Inside a floor robot's gearbox, this upright shaft carries power out through the cover to the brush belts. Heights in mm from the floor of its lower bearing hole.

- Lower bearing: blind hole, 2.2 diameter, height 0 to 4.9.
- Upper bearing: hole through the cover, 2.7 diameter, 13.3 to 15.95.
- Gear: height 5 to 13, bore 1.94, pressed on from below.
- Belt pulley: 16.3 to 22.7, bore 1.94, pressed on from above after the cover is fitted.
- Both are plastic, must turn with the shaft and must sit at these heights without a gauge.
- 380 rpm; up to 4.8 mN m to the pulley; belt pull 0.6 N at height 21.
- Greased, indoors, 200,000 a year.

Loads hardly matter here: 4.8 mN m in a 2 mm section gives 16 x 4.8 / (π x 2³) = 3 MPa. What counts is placing gear and pulley correctly without measuring.

The shaft is therefore 2.5 mm thick between them, from 12.9 to 16.2 mm above its lower end, and 2 mm elsewhere. Each part is pressed up to a shoulder. The thick length also runs in the 2.7 mm upper bearing, and the lower end runs in the 2.2 mm hole.

At 22 mm long, the shaft starts 0.1 mm above the hole's floor and ends inside the pulley. Chamfers of 0.25 mm lead both ends into their bores.

Cold heading forms both steps from wire without chips, which pays at 200,000 a year. C10C steel suits it. Knurls under gear and pulley carry the torque, and a nickel finish keeps rust off.

CAD program (CadQuery, mm):

```python
"""Take-off shaft.

z = 0 is its lower end, 0.1 mm above the floor of its lower bearing hole.
The constants named _Z are heights from the ground under the robot, where that hole's floor lies at 21.
The knurls under gear and pulley are not drawn.
"""

import cadquery as cq

MOTOR_FLATS = 15.1
SHAFT_CHAMFER = 0.25
SHAFT_D = 2
STEP = 0.5  # the shaft is so much thicker in its middle, and gear and pulley are pressed up to the shoulders
GEAR_TOP_Z = 34
MOTOR_Z = 28
PIN_Z = 21
TAKE_OFF_SHAFT_Z, TAKE_OFF_SHAFT_L = PIN_Z + 0.1, 22
CASE_WALL = 1.4
CASE_ROOF_Z = MOTOR_Z + MOTOR_FLATS / 2
CASE_TOP_Z = CASE_ROOF_Z + CASE_WALL
TAKE_OFF_Z = CASE_TOP_Z + 0.35


def shaft_section(length, low, high):
    """The (r, z) outline of a shaft that is thicker from low to high."""
    r, thick, c = SHAFT_D / 2, (SHAFT_D + STEP) / 2, SHAFT_CHAMFER
    return [(0, 0), (r - c, 0), (r, c), (r, low), (thick, low), (thick, high), (r, high), (r, length - c), (r - c, length), (0, length)]


TAKE_OFF_SHAFT = shaft_section(TAKE_OFF_SHAFT_L, GEAR_TOP_Z - TAKE_OFF_SHAFT_Z, TAKE_OFF_Z - TAKE_OFF_SHAFT_Z)

result = cq.Workplane("XZ").polyline(TAKE_OFF_SHAFT).close().revolve(360, (0, 0), (0, 1))
```
